In a wrist exoskeleton, parallelogram linkages carry the drive's motion to the hand. This bar is the long link that joins three others, and there is one in each of two linkages.

Requirements:
- Three pivots in line, at 0, 25 and 50 mm. Unequal pitches would make the parallelograms bind.
- At each pivot a stainless pin comes from below. Its knurled tip, 3.06 mm across and 5.3 mm long, must be held fast; the other link runs on the pin's lower part.
- The pins must be removable from above for repair.
- Links beside it run parallel and come as near as 14 mm, centre line to centre line.
- In the worst push on the hand, the pin at one end loads the bar sideways with 90 N, while the other two hold it.
- Visible, handled daily, and lifted with the arm, so it should be light.
- 200 a year.

The middle pivot is the critical place: 90 N at 25 mm bends the bar there with 2.25 N m. I take a bar 6.4 mm wide and 6.7 mm thick. Less the pin's hole, its section modulus is about 42 mm³, so the stress is 54 MPa. Sintered nylon breaks at about 48; aluminium 6061-T6 yields at about 240 and is still light.

The shape is a plain slot outline, 56.4 mm long with round ends, milled from flat stock. Half the width is 3.2 mm, so parallel bars of the same width keep over 7 mm between them at their nearest.

Each seat is stepped. A 3 mm bore, 5.2 mm deep, grips the knurled tip, and a 0.3 mm lead-in starts it straight. Above that it narrows to a 2 mm hole, for a punch. All three seats are reamed in one set-up, since their pitch decides whether the linkage runs freely.

The part in build123d (millimetres):

```python
"""Upper bar."""

from build123d import *

PITCH = 25
BAR_W = 6.4
BAR_T = 6.7
PIN_HOLE = 2  # a punch drives the pin out through it
LEAD_IN = 0.3
TIP_HOLE, TIP_HOLE_DEPTH = 3, 5.2
TIP_DRILL, TIP_DRILL_DEPTH = 2.8, 5.7


def bar_outline(*points, width=BAR_W):
    """Round-ended bars from point to point, as a sketch of their own."""
    with BuildSketch(mode=Mode.PRIVATE) as outline:
        for a, b in zip(points, points[1:]):
            SlotCenterPoint((a + b) / 2, b, width)
    return outline.sketch


def turned(profile):
    """A solid of revolution about z, from (radius, z) points."""
    with BuildPart(mode=Mode.PRIVATE) as part:
        with BuildSketch(Plane.XZ):
            Polygon(*profile, align=None)
        revolve(axis=Axis.Z)
    return part.part


def press_hole(p, top=0):
    """For a pin's tip, which enters from below."""
    r, drill, small = TIP_HOLE / 2, TIP_DRILL / 2, PIN_HOLE / 2
    profile = [(0, 0), (r + LEAD_IN, 0), (r, LEAD_IN), (r, TIP_HOLE_DEPTH), (drill, TIP_HOLE_DEPTH), (drill, TIP_DRILL_DEPTH),
               (small, TIP_DRILL_DEPTH + 0.6 * (drill - small)), (small, BAR_T), (0, BAR_T)]
    return turned(profile).moved(Pos(p.X, p.Y, top - BAR_T))


def bar_pins(count):
    return [Vector(k * PITCH, 0) for k in range(count)]


points = bar_pins(3)
with BuildPart() as bar:
    extrude(bar_outline(points[0], points[-1]), amount=BAR_T, dir=(0, 0, -1))
    add([press_hole(p) for p in points], mode=Mode.SUBTRACT)

result = bar.part
```
